Design the ring that returns RF current from an etch plasma to a flat backing plate, in a 400.6 mm aluminium recess with a 0.2 mm corner radius and round a concentric 354 mm aluminium electrode rim that has one flat 168 mm from the axis, all measured at 20 °C. A clamp presses it down and accepts 4.5 to 7 mm of height, even after 1 mm of wear; between 20 and 250 °C the squared-up ring must stay 0.5 to 4 mm from the electrode wherever it shifts, and it must not jam when hot in a cold recess. We need 600 a year, with less than 10 milliohms from face to seat, under 10 ppm of metallic impurities, edges that do not arc at 6 kW of chamber power, and resistance to halogen and oxygen plasmas.

Resistance and purity decide the material: solid CVD silicon carbide, nitrogen doped to 0.5 to 0.9 ohm cm. Through 6 mm and 198 cm² of plasma face that gives at most 2.7 milliohms.

The ring is diamond-contoured from a near-net grown ring, then ground, and its seat is lapped. At 400 mm outside it grows to 400.37 mm at 250 °C, so it still enters the cold recess. The 360 mm bore and the flat at 171 mm leave 3 mm round the cold electrode. Hot, aluminium growth and 1.2 mm of float reduce this to about 1 mm before tolerances.

The 6 mm thickness wears to 5 mm, still within the clamp's range. Radii of 6 mm at the flat's ends let a 10 mm diamond pin pass. A 2.5 mm bevel inside and a 1.5 mm radius outside ease the plasma-side edges against arcing, while 0.3 mm chamfers protect the seat edges and clear the recess corner.

The part in FreeCAD (millimetres):

```python
"""Grounding ring. One solid ring of conductive CVD SiC: seat face at z = 0, flat toward +Y."""

import math

import FreeCAD as App
import Part
from FreeCAD import Vector

OUTSIDE_D = 400  # centres the ring in the chamber's recess
BORE_D = 360  # clears the electrode's rim
THICKNESS = 6  # from the seat face up to the plasma face
FLAT_AT = 171  # from the axis to the flat that keys the ring against turning
CORNER_R = 6  # at both ends of the flat, for a diamond pin of 10
BEVEL = 2.5  # x 45 degrees, along bore and flat on the plasma side
RIM_R = 1.5  # outer edge on the plasma side, against arcing
EDGE_BREAK = 0.3  # x 45 degrees on both edges of the plain seat face


def edges_at(shape, z):
    """Edges that lie in the plane at height z."""
    return [e for e in shape.Edges if abs(e.CenterOfMass.z - z) < 1e-4]


ring = Part.makeCylinder(OUTSIDE_D / 2, THICKNESS)

# Bore with its flat
bore_r = BORE_D / 2
corner_y = FLAT_AT - CORNER_R
corner_x = math.sqrt((bore_r - CORNER_R) ** 2 - corner_y ** 2)
angle = math.atan2(corner_y, corner_x)  # where the corner's arc meets the bore
middle = (angle + math.pi / 2) / 2

bore_x, bore_y = bore_r * math.cos(angle), bore_r * math.sin(angle)
mid_x = corner_x + CORNER_R * math.cos(middle)
mid_y = corner_y + CORNER_R * math.sin(middle)

bore = Part.Wire([
    Part.Arc(Vector(-bore_x, bore_y, 0), Vector(0, -bore_r, 0), Vector(bore_x, bore_y, 0)).toShape(),
    Part.Arc(Vector(bore_x, bore_y, 0), Vector(mid_x, mid_y, 0), Vector(corner_x, FLAT_AT, 0)).toShape(),
    Part.LineSegment(Vector(corner_x, FLAT_AT, 0), Vector(-corner_x, FLAT_AT, 0)).toShape(),
    Part.Arc(Vector(-corner_x, FLAT_AT, 0), Vector(-mid_x, mid_y, 0), Vector(-bore_x, bore_y, 0)).toShape(),
])
ring = ring.cut(Part.Face(bore).extrude(Vector(0, 0, THICKNESS)))

# Plasma side: bevel inside, round outside
# Only the outer edge is longer than three outside diameters
ring = ring.makeChamfer(BEVEL, [e for e in edges_at(ring, THICKNESS) if e.Length < 3 * OUTSIDE_D])
ring = ring.makeFillet(RIM_R, [e for e in edges_at(ring, THICKNESS) if e.Length > 3 * OUTSIDE_D])

# Seat side
ring = ring.makeChamfer(EDGE_BREAK, edges_at(ring, 0))

result = ring
Part.show(result)
```
